- Weather cover over each end of a drone's frame. One design serves both ends, turned half round. 400 a year.
- Datum: aircraft centre on the floor; x toward the covered end, z up, mm.
- Underneath: an electronics cover, centred on x 342, 144 x 173, top at z 616, with a flange 160 x 196 at its foot, top at z 582; frame plates out to y ±200 between x 340 and 376, and forward to x 445 at y ±83 and x 449 at the end arm, the upper one's top at z 578.5.
- At one end only: the upper plate also runs out on top of both side arms, past the rim; and a satellite receiver, 46 x 46, centred on (304, -122), top at z 612.5, receives through the roof.
- 40 mm square members pass out at z 556: rails at y ±150, one arm at y 0, two arms from (373.7, ±62.3) at 80° to x.
- M4 threads: in the rails' outer faces, y ±170, at x 259, z 548 and 564; in two posts at (440.8, ±92.6, 556), facing 24.5° outward from x.
- A battery reaches x 227 within y ±92 and lifts straight out.
- Propellers sweep beyond x 508.
- Sun, spray, detergent, vibration.

Four hundred shells a year with many openings suit injection moulding. ASA keeps its colour and toughness in sunlight, and lets the satellite receiver's signals through. The wall is 2 mm, and thicker only just above the nose's recess.

The sides lean 3 degrees so that the shell leaves its tool. The roof is arched between two ridges, with its crown at z 653, above the electronics cover. The inner end steps back to x 256 in the middle, so the battery lifts out past it.

The rim drops to z 531, below the rails and arms, and is notched round them: 51 mm wide for the side arms and 47 for the end arm. A 3 mm deep recess, 128 mm wide, frames the end arm. It needs a slide in the tool, and the bulge behind it runs up to the roof so that the core still draws.

Six 7 mm holes, drilled in a jig, take rubber grommets that keep vibration and screw pressure off the plastic.

The part in CadQuery (millimetres):

```python
"""Canopy."""

import math
import cadquery as cq

ARM_Z = 556
END_ROTOR_X = 965
SIDE_ROTOR = (514, 858)
SIDE_ANGLE = 80
REACH = {"Front": 543, "End": 473}  # from the fold to the rotor; the end arms swing down 4 mm clear of the floor
ROOT_LENGTH = {"Front": 235, "End": 87}
ROOT_END = -30
BOX = 40
RAIL_Y = 150
RAIL_TOP = ARM_Z + BOX / 2
PLATE_T = 2.5
POST, POST_ALONG, POST_INSET = 12, 21, 12  # behind the canopy's cheeks: along them from the nose, and inside their skin
CANOPY_Z, CANOPY_WALL, CANOPY_DRAFT, CANOPY_CUT, CANOPY_EDGE, CANOPY_CORNER = 531, 2, 3, 580, 6, 16
CANOPY_PLAN = [(256, 85), (218, 128), (218, 176), (282, 176), (346, 224), (374, 221), (434, 122), (455, 76)]
CANOPY_ROOF = [(200, 651, 101, 643, 607, 574), (268, 653, 98, 647, 617, 588), (336, 645, 92, 639, 607, 587), (404, 629, 85, 623, 595, 582), (472, 607, 76, 602, 582, 570)]
CANOPY_BAY, BAY_GAP, SIDE_NOTCH, END_NOTCH = 249, 2, 51, 47
CANOPY_SCREW_X, CANOPY_SCREW_Z, CANOPY_HOLE = 259, 8, 7
PANEL_W, PANEL_TOP, PANEL_DEPTH, PANEL_SLOPE, PANEL_R, RIDGE_BLEND = 128, 600, 3, 25, 6, 4
Y = cq.Vector(0, 1, 0)
Z = cq.Vector(0, 0, 1)


def sin(angle):
    return math.sin(math.radians(angle))


def cos(angle):
    return math.cos(math.radians(angle))


def tan(angle):
    return math.tan(math.radians(angle))


def both_sides(half):
    """A closed outline from its half at +y."""
    return [(x, -y) for x, y in half] + half[::-1]


def outline(points, where):
    """A wire through the corners; the third number at a corner is its radius."""
    corners = [cq.Vector(x, y, 0) for x, y, _ in points]
    face = cq.Face.makeFromWires(cq.Wire.makePolygon(corners, close=True))
    for corner, (_, _, r) in zip(corners, points):
        nearest = min(face.Vertices(), key=lambda v: (v.Center() - corner).Length)
        face = face.fillet2D(r, [nearest])
    return face.outerWire().moved(where)


ARMS = {
    "front": ("End", (END_ROTOR_X, 0), 0),
    "front left": ("Front", SIDE_ROTOR, SIDE_ANGLE),
    "front right": ("Front", (SIDE_ROTOR[0], -SIDE_ROTOR[1]), -SIDE_ANGLE),
}
POD = {arm: cq.Location((*a[1], ARM_Z), (0, 0, a[2])) for arm, a in ARMS.items()}
ROOT = {arm: POD[arm] * cq.Location((ROOT_END - REACH[a[0]] - ROOT_LENGTH[a[0]], 0, 0)) for arm, a in ARMS.items()}


def point(where, p):
    return (where * cq.Location(p)).toTuple()[0]


CHEEK = (cq.Vector(*CANOPY_PLAN[-2], 0) - cq.Vector(*CANOPY_PLAN[-1], 0)).normalized()
POST_AT = cq.Vector(*CANOPY_PLAN[-1], 0) + CHEEK * POST_ALONG - CHEEK.cross(Z) * POST_INSET
POSTS, POST_TURN = both_sides([(POST_AT.x, POST_AT.y)]), math.degrees(Y.getAngle(CHEEK))


def roof_section(x, crown, ridge_y, ridge, flank, eave, drop):
    """An arched crown between two crisp ridges, and a flat flank from each ridge down to the eave."""
    p = lambda y, z: cq.Vector(x, y, z - drop)
    near, far = ridge_y - RIDGE_BLEND, ridge_y + RIDGE_BLEND
    on_flank = lambda y: p(y, ridge - (ridge - flank) * (y - ridge_y) / (170 - ridge_y))
    shoulder = crown - (crown - ridge) * (near / ridge_y) ** 2
    arch = cq.Edge.makeThreePointArc(p(-near, shoulder), p(0, crown), p(near, shoulder))
    slope = cq.Edge.makeSpline([on_flank(far), on_flank((far + 170) / 2), p(170, flank), p(240, eave)], parameters=[0, 1, 2, 4])
    blend = cq.Edge.makeSpline([arch.endPoint(), slope.startPoint()], tangents=[arch.tangentAt(1), slope.tangentAt(0)])
    corner = cq.Vector(x, 240, CANOPY_Z - 40)
    side = [blend, slope, cq.Edge.makeLine(slope.endPoint(), corner)]
    return cq.Wire.assembleEdges([arch, *side, cq.Edge.makeLine(corner, corner - Y * 480), *[edge.mirror("XZ") for edge in side]])


def canopy_plan(z, inset):
    """The canopy's outline at a height, so far inside its skin."""
    inset += (z - CANOPY_Z) * tan(CANOPY_DRAFT)
    corners, rounded = [cq.Vector(*p, 0) for p in both_sides(CANOPY_PLAN)], []
    for a, b, c in zip(corners[-1:] + corners, corners, corners[1:] + corners[:1]):
        m, n = Z.cross((b - a).normalized()), Z.cross((c - b).normalized())
        p = b + (m + n) * (inset / (1 + m.dot(n)))
        rounded.append((p.x, p.y, CANOPY_CORNER - math.copysign(1, m.cross(n).z) * inset))
    return outline(rounded, cq.Location((0, 0, z)))


def canopy_body(inset, bottom):
    walls = cq.Solid.makeLoft([canopy_plan(z, inset) for z in (bottom, CANOPY_ROOF[1][1] + 10)], True)
    roof = cq.Solid.makeLoft([roof_section(*row, inset * 1.05) for row in CANOPY_ROOF])
    return (
        cq.Workplane(obj=walls)
        .intersect(roof)
        .faces()
        .filter(lambda face: face.BoundingBox().zmin < bottom + 1)
        .edges()
        .filter(lambda edge: edge.BoundingBox().zmin > bottom + 1)
        .fillet(CANOPY_EDGE - inset)
    )


def canopy_notches():
    """What is left out of the rim for the rails and the three arms."""
    rails, wing = RAIL_Y + BOX / 2 + 1.5, CANOPY_PLAN[3][1] + 20
    bay = both_sides([(CANOPY_ROOF[0][0], wing), (CANOPY_BAY, wing), (CANOPY_BAY, rails - 3), (CANOPY_PLAN[3][0] - 4, rails - 12)])
    arms = [[point(ROOT[arm], (x, y * width / 2, 0))[:2] for x, y in ((20, -1), (220, -1), (220, 1), (20, 1))]
            for arm, width in (("front", END_NOTCH), ("front left", SIDE_NOTCH), ("front right", SIDE_NOTCH))]
    notches = [(bay, RAIL_TOP + PLATE_T + BAY_GAP), *[(corners, CANOPY_CUT) for corners in arms]]
    return [
        cq.Workplane("XY", origin=(0, 0, CANOPY_Z - 1)).polyline(corners).close().extrude(top - CANOPY_Z + 1, taper=1)
        for corners, top in notches
    ]


def canopy_screws():
    """Where each screw's axis meets what it goes into, and the way out."""
    face = RAIL_Y + BOX / 2
    sides = [(cq.Vector(CANOPY_SCREW_X, s * face, z), Y * s) for s in (-1, 1) for z in (ARM_Z - CANOPY_SCREW_Z, ARM_Z + CANOPY_SCREW_Z)]
    ways = [cq.Vector(cos(POST_TURN), s * sin(POST_TURN), 0) for s in (-1, 1)]
    return sides + [(cq.Vector(*post, ARM_Z) + out * (POST / 2), out) for post, out in zip(POSTS, ways)]


NOSE_FACE = cq.Location(cq.Plane(origin=(CANOPY_PLAN[-1][0], 0, CANOPY_Z), xDir=(0, 1, 0), normal=(cos(CANOPY_DRAFT), 0, sin(CANOPY_DRAFT))))


def nose_panel(skin=0, top=PANEL_TOP):
    """The recess round the end arm, with sloping sides; grown by a wall's thickness, it is the bulge behind it."""

    def rim(depth):
        grown = skin / cos(PANEL_SLOPE) - depth * tan(PANEL_SLOPE)
        x, y, r = PANEL_W / 2 + grown, top - CANOPY_Z + grown, PANEL_R + grown
        return outline([(-x, -20, r), (x, -20, r), (x, y, r), (-x, y, r)], NOSE_FACE * cq.Location((0, 0, -depth)))

    return cq.Solid.makeLoft([rim(depth) for depth in (-1, PANEL_DEPTH + skin)], True)


def canopy_hollow():
    """The bulge runs on up to the roof, so that the core draws."""
    return canopy_body(CANOPY_WALL, CANOPY_Z - 6).cut(nose_panel(CANOPY_WALL, CANOPY_ROOF[3][1]))


canopy = canopy_body(0, CANOPY_Z).cut(canopy_hollow())
for notch in canopy_notches():
    canopy = canopy.cut(notch)
canopy = canopy.cut(nose_panel())
for start, out in canopy_screws():
    canopy = canopy.cut(cq.Solid.makeCylinder(CANOPY_HOLE / 2, 10, start, out))

result = canopy
```
